An electrical cabinet beside a wet grinding machine needs its top closed. The shell below is 1,200 mm wide and 500 mm deep outside; at the open front its sides return inwards by 41 mm each. Heights count down from the shell's upper edge. The doors' sponge seal presses on the front plane between 12 and 27 mm down, across the full width, and the shell offers it nothing between the two returns. A latch cam on one door swings up behind the same plane, its face 2 mm back and its tip 18 mm down, and needs something to catch. A cable of 38 mm leaves upwards through an M50 gland, 450 mm left of the middle, seen from the front, and 130 mm from the back. Output is six cabinets a year.

Besides covering the shell, the roof has to complete the frame on which the doors seal. It is one piece of 2 mm DC01 sheet, laser-cut and folded once, then welded to the shell and painted. For six a year that needs no tool.

The plate is 1,200 x 500 mm. At the front a lip is folded down between the shell's returns, 1,116 mm long, which leaves 1 mm at each end. It reaches 38 mm below the shell's edge, so the seal, at 12 to 27 mm, lies on its flat part below the bend. The sheet's thickness just fills the 2 mm in front of the latch cam, which overlaps the lip by 20 mm. The gland has a 50.5 mm hole.

Fold and seal alone would not make the roof tight at the lip's two ends. There the relief for the bend, 2 mm wide and 6 mm deep, goes right through the plate, and the 1 mm slit below it lies open for 12 mm above the seal, so water would run into the cabinet. When the roof is welded to the shell, both reliefs and both slits are therefore welded shut too, the slits over the lip's full 38 mm. Before painting, these welds are ground flush at the front, where the seal presses.

The part in build123d (millimetres):

```python
"""Cabinet roof. Its upper face is z = 0, 2 mm above the shell's upper edge; its back is y = 0, and x runs to the left, seen from the front."""

from typing import NamedTuple
from build123d import *

CUT = Mode.SUBTRACT
UP = (0, 0, 1)
LEFT = (-1, 0, 0)
RIGHT = (1, 0, 0)
BACK = (0, 1, 0)
SIDES = (-1, 1)
DECK_TOP = 1245
COLUMN_Y = 3670
COLUMN_GAP = 3
COLUMN_HALF = 560
CABINET_SIZE = (1200, 500, 1980)
CABINET_SHEET = 2
PLINTH_HEIGHT = 100
CABINET_RETURN = 40
FEEDER_GLAND = 50


def facing(point, way, across=None):
    """A place at point whose z axis points along way."""
    across = across or (RIGHT if abs(way[0]) < 0.5 else BACK)
    return Plane(origin=point, x_dir=across, z_dir=way).location


BASE = Location()
COLUMN = Pos(0, COLUMN_Y, DECK_TOP + COLUMN_GAP)
CABINET = Pos(-1560, 5130, 0)
CABINET_TOP = PLINTH_HEIGHT + CABINET_SIZE[2]


class Enclosure(NamedTuple):
    """A bought steel box: its back lies on z = 0 of place, and its lid at z = depth."""
    place: Location
    width: float
    height: float
    depth: float


JUNCTION_BOX = Enclosure(COLUMN * facing((-COLUMN_HALF, 745, 2200), LEFT), 300, 540, 200)
FEEDER_GLANDS = [*(CABINET * Pos(450, 130, z) for z in (PLINTH_HEIGHT + CABINET_SHEET, CABINET_TOP)), JUNCTION_BOX.place * facing((JUNCTION_BOX.width / 2, -215, 80), RIGHT)]


def both(half):
    return -half, half


def barrel(d, z0, z1, mode=Mode.ADD, at=BASE):
    places = at if isinstance(at, list) else [at]
    with Locations(*(place * Pos(0, 0, (z0 + z1) / 2) for place in places)):
        Cylinder(d / 2, abs(z1 - z0), mode=mode)


def outline(points):
    """A face through (u, v) or (u, v, corner radius)."""
    with BuildSketch(mode=Mode.PRIVATE) as sketch:
        Polygon(*(p[:2] for p in points), align=None)
        for p in points:
            if len(p) > 2:
                fillet(sketch.vertices().sort_by_distance((*p[:2], 0))[0], p[2])
    return sketch.face()


def mirrored(points):
    """The right half of an outline, and its mirror image."""
    return [*points, *((-p[0], *p[1:]) for p in reversed(points))]


def prism(axis, section, start, end, mode=Mode.ADD, at=BASE):
    """Extrudes a section along X (drawn in y, z), Y (in x, z) or Z (in x, y), at one place or several."""
    plane, way = {"X": (Plane.YZ, RIGHT), "Y": (Plane.XZ, BACK), "Z": (Plane.XY, UP)}[axis]
    face = Pos(Vector(way) * start) * plane.location * (outline(section) if isinstance(section, list) else section)
    solid = extrude(face, end - start, dir=way, mode=Mode.PRIVATE)
    return add([place * solid for place in (at if isinstance(at, list) else [at])], mode=mode)


def folded(points, thick, radius=None):
    """The section of a sheet whose middle runs through points, bent to an inside radius of one thickness unless given."""
    radius = radius or thick
    spots = [Vector(*p) for p in points]
    ways = [(b - a).normalized() for a, b in zip(spots, spots[1:])]
    faces = {side: [] for side in SIDES}
    for spot, before, after in zip(spots, [ways[0], *ways], [*ways, ways[-1]]):
        mitre = Vector(UP).cross(before + after) / (1 + before.dot(after))
        turn = before.cross(after).Z
        for side, face in faces.items():
            p = spot + mitre * side * thick / 2
            face.append((p.X, p.Y) if abs(turn) < 1e-9 else (p.X, p.Y, radius if turn * side > 0 else radius + thick))
    return faces[-1] + faces[1][::-1]


def make_cabinet_end():
    """The cabinet's floor, with its lip turned up; mirrored below, it is the roof. The lip closes the frame on which the doors seal."""
    x, y, t = CABINET_SIZE[0] / 2, CABINET_SIZE[1], CABINET_SHEET
    lip = x - CABINET_RETURN - t
    with BuildPart() as part:
        prism("Z", mirrored([(x, 0, 2 * t), (x, y, 2 * t), (lip + t, y), (lip + t, y - 3 * t)]), 0, t)
        prism("X", folded([(y - 20, t / 2), (y - t / 2, t / 2), (y - t / 2, CABINET_RETURN)], t), *both(lip))
        barrel(FEEDER_GLAND + 0.5, -t, 0, CUT, (CABINET * Pos(0, 0, PLINTH_HEIGHT)).inverse() * FEEDER_GLANDS[0])
    return part.part


with BuildPart() as part:
    mirror(make_cabinet_end(), Plane.XY)  # on the shell, the reliefs and slits at the lip's ends are welded shut

result = part.part
```
